This piece closes a servo motor's front, holds the front bearing and bolts to a robot joint. Datum: shaft axis, mounting face z = 0, z forward; hole patterns repeat every 90°.
- Joint: 130 mm square, corners R20; pilot 110 h7, 5 high; M8 at radius 72.5, 45°, heads behind.
- Seal 42 x 7 at z 0 to 7; bearing 52 x 15 at z -18 to -3.
- Bearing keeper: M3 at radius 29.7, 45°, on z -18.
- Frame: face at z -21.5, spigot 122 across, 5 long; barrel 129; lobes 27.6 to 39 and beads 23 off each centreline.
- M6 cap screws into the frame at radius 68, 60°, heads below the mounting face.
- M5 eyebolts, shank 13 long, in top and side edges at z -5; M3 face holes at radius 73, 36.7°.
- Windings from radius 34.5, behind z -15.5.
- 684 N radial at the bearing, 98 N axial, 8.9 N m.
- 20,000 a year.

The seats need machining but most of the surface doesn't, and a solid block would weigh 1.3 kg. So it is die cast in A380 with 0.5 mm of stock on the turned faces.

The floor between bearing and pilot is only 4 mm thick. Eight ribs, 3.6 mm wide, tie the bearing's boss to the barrel and help to carry the 684 N. The boss keeps 4 mm of wall round the 52.02 mm seat.

The flange is 12 mm thick at its rim, but its corners are hollowed from behind to 8.5 mm, where the M8 heads bear. This avoids thick lumps that would shrink and pore. Notches 7 mm deep sink the 6 mm heads of the M6 screws below the face. Blocks and beads behind the flange carry on the frame's lobes, and cored holes thin them. The spigot bore is 5.5 mm deep, so the frame meets the rear face and never bottoms. Edges that a hand meets are broken 0.3 mm.

CAD program (build123d, mm):

```python
"""Front bracket."""

from functools import cache
from math import cos, radians, sin, tan
from build123d import *

STOCK = 0.5  # left on castings where they are machined
LEAD_IN = 0.5
EDGE_BREAK = 0.3  # on the machined edges that a hand meets
SIDES = (0, 90, 180, 270)
PITCH = {2.5: 0.45, 3: 0.5, 4: 0.7, 5: 0.8, 6: 1.0}
CLEARANCE = {2.5: 2.9, 3: 3.4, 4: 4.5, 6: 6.6}
FRAME_Z = -21.5
FLANGE, FLANGE_T, FLANGE_CORNER = 130, 12, 20
HALF = FLANGE / 2
PILOT_R, PILOT_H, DISH_R, FLOOR_T = 55, 5, 50, 4
BOSS_R, BOSS_H = 30, 7
MOUNT_R, MOUNT_D, MOUNT_ANGLE = 72.5, 9, 45
JACK_R, JACK_ANGLE, JACK_M, JACK_DEPTH = 73, 36.7, 3, 5
EYE_Z, EYE_M, EYE_DEPTH, EYE_SINK, EYE_SIDES = -5, 5, 14.5, 7.6, (0, 90, 180)  # an eyebolt with a 13 shank seats
TIE_R = 68
TIE_ANGLE = 60
TIE_M = 6
NOTCH_W, NOTCH_DEPTH = 12, 7
CORNER_T, CORNER_RIM, RELIEF = 8.5, 2.5, (23.5, -1.2)  # hollows behind the corners and the seal
SEAL_R, SEAL_W = 21, 7
FRONT_BEARING, FRONT_BEARING_Z = (25, 52, 15), -3  # 6205, locates the shaft
HUB_Z = FRONT_BEARING_Z - FRONT_BEARING[2]
SEAT_PLAY = 0.02  # the bearing seat is H7
RETAINER_R = 29.7
RETAINER_EAR = 3.8
RETAINER_M = 3
BARREL_R = 64.5
LOBE_IN = 27.6
LOBE_OUT = 39
BEAD_X = 23
BEAD_TOP = 62.5
SPIGOT_R = 61
SPIGOT_L = 5


def polar(r, angle):
    return r * cos(radians(angle)), r * sin(radians(angle))


def circle_of(r, count, first):
    return [polar(r, first + 360 / count * k) for k in range(count)]


def quartered(x, y):
    """A point and its three copies, a quarter turn apart."""
    return [(x, y), (-y, x), (-x, -y), (y, -x)]


def outline(points, plane=Plane.XY):
    """A sketch through corners (x, y), or (x, y, radius) where they are rounded."""
    if sum(a[0] * b[1] - b[0] * a[1] for a, b in zip(points, points[1:] + points[:1])) < 0:
        points = points[::-1]
    with BuildSketch() as sketch:
        Polygon(*[p[:2] for p in points], align=None)
        for x, y, radius in (p for p in points if len(p) == 3):
            fillet(sketch.vertices().sort_by_distance((x, y, 0))[0], radius)
    return plane * sketch.sketch


def section(points):
    """The half section (radius, z) of a round piece."""
    return outline(points, Plane.XZ)


def level(z):
    return Plane.XY.offset(z)


def rim_of(part, plane):
    """The outer edge of a piece's largest face in that plane."""
    faces = [face for face in part.faces().filter_by(plane) if abs(plane.to_local_coords(face.center()).Z) < 0.001]
    return max(faces, key=lambda face: face.area).outer_wire()


def drill_depth(m, depth):
    return depth + 3 * PITCH[m]


@cache
def tapped(m, depth, sink=0):
    """A blind tapped hole from z = 0 down, with its core hole, drill point and countersink."""
    core, floor = (m - PITCH[m]) / 2, -drill_depth(m, depth)
    mouth = [(sink / 2, 0), (m / 2, (m - sink) / 2)] if sink else [(m / 2, 0)]
    with BuildPart() as hole:
        revolve(section([(0, 0), *mouth, (m / 2, -depth), (core, -depth), (core, floor), (0, floor - core * tan(radians(20)))]), Axis.Z)
    return hole.part


def cored(d, depth):
    """What a tapered core pin leaves, from z = 0 down."""
    with BuildPart() as pin:
        Cone(d / 2 - depth * tan(radians(2.5)), d / 2, depth, align=(Align.CENTER, Align.CENTER, Align.MAX))
    return pin.part


def upward(x, y, z):
    return Location((x, y, z), (-90, 0, 0))


def rearward(x, y, z):
    return Location((x, y, z), (180, 0, 0))


TIES = circle_of(TIE_R, 4, TIE_ANGLE)
MOUNTS = circle_of(MOUNT_R, 4, MOUNT_ANGLE)
JACKS = circle_of(JACK_R, 4, JACK_ANGLE)
RETAINER_SCREWS = circle_of(RETAINER_R, 4, MOUNT_ANGLE)


def corner_hollow():
    with BuildPart() as hollow:
        for z, draft in ((-FLANGE_T, 0), (-CORNER_T, 0.2)):
            near, far = LOBE_OUT + 0.3 + draft, HALF - CORNER_RIM - draft
            with BuildSketch(level(z)):
                add(outline([(near, near), (far, near, 1), (far, far, FLANGE_CORNER - CORNER_RIM - draft), (near, far, 1)]))
                Circle(BARREL_R + 0.1 + draft, mode=Mode.SUBTRACT)
        loft(ruled=True)
    return hollow.part


@cache
def front_bracket_hollows():
    """They thin the flange's corners and the blocks from behind."""
    back = FRAME_Z - STOCK
    with BuildPart() as hollows:
        with PolarLocations(0, 4):
            add(corner_hollow())
        with Locations(*[rearward(x, y, back) for x, y in TIES]):
            add(cored(CLEARANCE[TIE_M] - 0.4, -back - NOTCH_DEPTH))
        with Locations(*[rearward(-x, y, back) for x, y in circle_of(TIE_R - 0.5, 4, TIE_ANGLE + 0.7)]):
            add(cored(7, -back - 3))
        with Locations(*[rearward(x, y, -FLANGE_T) for x, y in quartered(1.7 - LOBE_IN, HALF - 3.6)]):
            add(cored(3, 6))
    return hollows.part


@cache
def front_bracket_casting():
    """As it leaves the die, which parts at the back of the flange."""
    back, hub, seat = FRAME_Z - STOCK, HUB_Z - STOCK, FRONT_BEARING[1] / 2
    with BuildPart() as casting:
        with BuildSketch(level(-FLANGE_T)):
            RectangleRounded(FLANGE, FLANGE, FLANGE_CORNER)
        extrude(amount=FLANGE_T + STOCK, taper=1)
        Cylinder(SPIGOT_R + 1, 3 * FLANGE_T, mode=Mode.SUBTRACT)
        # seal boss, dished face, pilot, barrel and bearing hub
        revolve(section([
            (SEAL_R - 0.4, BOSS_H), (BOSS_R, BOSS_H, 0.6), (BOSS_R + 0.4, 0, 2.5), (DISH_R - 0.4, 0, 2), (DISH_R, PILOT_H, 0.5),
            (PILOT_R + 0.4, PILOT_H), (PILOT_R + 0.6, STOCK, 0.8), (BARREL_R - 1, STOCK), (BARREL_R, -FLANGE_T), (BARREL_R - 0.25, back),
            (SPIGOT_R - 0.4, back), (SPIGOT_R - 1.1, -FLOOR_T, 1.5), (BOSS_R + 0.7, -FLOOR_T, 1.5), (BOSS_R, hub),
            (seat - 0.35, hub), (seat - 0.95, FRONT_BEARING_Z - STOCK, 0.5), (RELIEF[0], FRONT_BEARING_Z - STOCK),
            (RELIEF[0] - 0.2, RELIEF[1], 0.5), (SEAL_R - 2, RELIEF[1]), (SEAL_R - 2.1, STOCK), (SEAL_R - 0.8, STOCK)]), Axis.Z)
        # blocks and beads that carry on the lobes of the frame
        for angle in SIDES:
            plane = level(-FLANGE_T).rotated((0, 0, angle))
            for s in (-1, 1):
                extrude(outline([(s * LOBE_IN, 56), (s * (LOBE_OUT + 0.2), 48), (s * (LOBE_OUT + 0.2), HALF - 0.02, 1), (s * LOBE_IN, HALF - 0.02, 1)], plane),
                        amount=back + FLANGE_T, taper=1)
                extrude(outline([(s * (BEAD_X - 1.3), 58.5), (s * (BEAD_X + 1.3), 58), (s * (BEAD_X + 1.3), BEAD_TOP + 0.3, 0.8), (s * (BEAD_X - 1.3), BEAD_TOP + 0.3, 0.8)], plane),
                        amount=back + FLANGE_T, taper=1)
        # eight ribs, pads for the eyebolts and bosses for the retainer
        with BuildSketch(level(1 - FLOOR_T)):
            with PolarLocations(45.5, 8):
                Rectangle(34, 3.6)
        extrude(amount=-8, taper=3)
        with BuildSketch(level(1 - FLOOR_T)):
            with PolarLocations(53.7, 4):
                RectangleRounded(18, 9.2, 2)
        extrude(amount=-6.2, taper=3)
        with Locations(*[(x, y, 1 - FLOOR_T) for x, y in RETAINER_SCREWS]):
            Cone(RETAINER_EAR - 0.2, RETAINER_EAR + 0.4, 1 - FLOOR_T - hub, align=(Align.CENTER, Align.CENTER, Align.MAX))
        # notches for the heads of the housing screws
        for angle in SIDES:
            with BuildSketch(level(-NOTCH_DEPTH).rotated((0, 0, angle))):
                with Locations((TIES[0][0], TIES[0][1] + 6)):
                    SlotCenterToCenter(12, NOTCH_W - 0.5, rotation=90)
            extrude(amount=NOTCH_DEPTH + 1, taper=-2.5, mode=Mode.SUBTRACT)
        # cored leads of the mounting holes
        with Locations(*[(x, y, -FLANGE_T) for x, y in MOUNTS]):
            Cone(MOUNT_D / 2 - 0.9, MOUNT_D / 2 - 0.25, FLANGE_T + STOCK, align=(Align.CENTER, Align.CENTER, Align.MIN), mode=Mode.SUBTRACT)
        add(front_bracket_hollows(), mode=Mode.SUBTRACT)
    return casting.part


BRACKET_FACE = [(PILOT_R - LEAD_IN, PILOT_H), (PILOT_R, PILOT_H - LEAD_IN), (PILOT_R, 0), (85, 0)]
BRACKET_SEAL_BORE = [(SEAL_R + LEAD_IN, BOSS_H), (SEAL_R, BOSS_H - LEAD_IN), (SEAL_R, BOSS_H - SEAL_W), (SEAL_R - 1.5, BOSS_H - SEAL_W), (SEAL_R - 1.5, -2)]
BRACKET_SPIGOT_BORE = [(SPIGOT_R + LEAD_IN, FRAME_Z), (SPIGOT_R, FRAME_Z + 1), (SPIGOT_R, FRAME_Z + SPIGOT_L + 0.5), (SPIGOT_R - 1.5, FRAME_Z + SPIGOT_L + 0.5)]
FRONT_SEAT_R = (FRONT_BEARING[1] + SEAT_PLAY) / 2
BRACKET_BEARING_BORE = [(FRONT_SEAT_R + LEAD_IN, HUB_Z), (FRONT_SEAT_R, HUB_Z + LEAD_IN), (FRONT_SEAT_R, FRONT_BEARING_Z), (RELIEF[0] - 1, FRONT_BEARING_Z)]


@cache
def make_front_bracket():
    with BuildPart() as bracket:
        add(front_bracket_casting())
        revolve(section([*BRACKET_FACE, (85, BOSS_H), (PILOT_R - LEAD_IN, BOSS_H)]), Axis.Z, mode=Mode.SUBTRACT)
        revolve(section([(0, BOSS_H), *BRACKET_SEAL_BORE, (0, -2)]), Axis.Z, mode=Mode.SUBTRACT)
        revolve(section([(85, FRAME_Z), *BRACKET_SPIGOT_BORE, (SPIGOT_R - 1.5, FRAME_Z - 2), (85, FRAME_Z - 2)]), Axis.Z, mode=Mode.SUBTRACT)
        revolve(section([(36, HUB_Z - 2), (36, HUB_Z), *BRACKET_BEARING_BORE, (0, FRONT_BEARING_Z), (0, HUB_Z - 2)]), Axis.Z, mode=Mode.SUBTRACT)
        chamfer(rim_of(bracket.part, Plane.XY).edges(), EDGE_BREAK)
        with Locations(*MOUNTS, *[rearward(x, y, -CORNER_T) for x, y in MOUNTS]):
            CounterSinkHole(MOUNT_D / 2, MOUNT_D / 2 + EDGE_BREAK, CORNER_T, 90)
        with Locations(*TIES):
            Hole(CLEARANCE[TIE_M] / 2)
        with Locations(*JACKS):
            add(tapped(JACK_M, JACK_DEPTH, JACK_M + 2 * EDGE_BREAK), mode=Mode.SUBTRACT)
        with Locations(*[rearward(x, y, HUB_Z) for x, y in RETAINER_SCREWS]):
            add(tapped(RETAINER_M, 8), mode=Mode.SUBTRACT)
        with Locations(*[Rot(0, 0, angle - 90) * upward(0, HALF, EYE_Z) for angle in EYE_SIDES]):
            add(tapped(EYE_M, EYE_DEPTH, EYE_SINK), mode=Mode.SUBTRACT)
    return bracket.part


result = make_front_bracket()
```
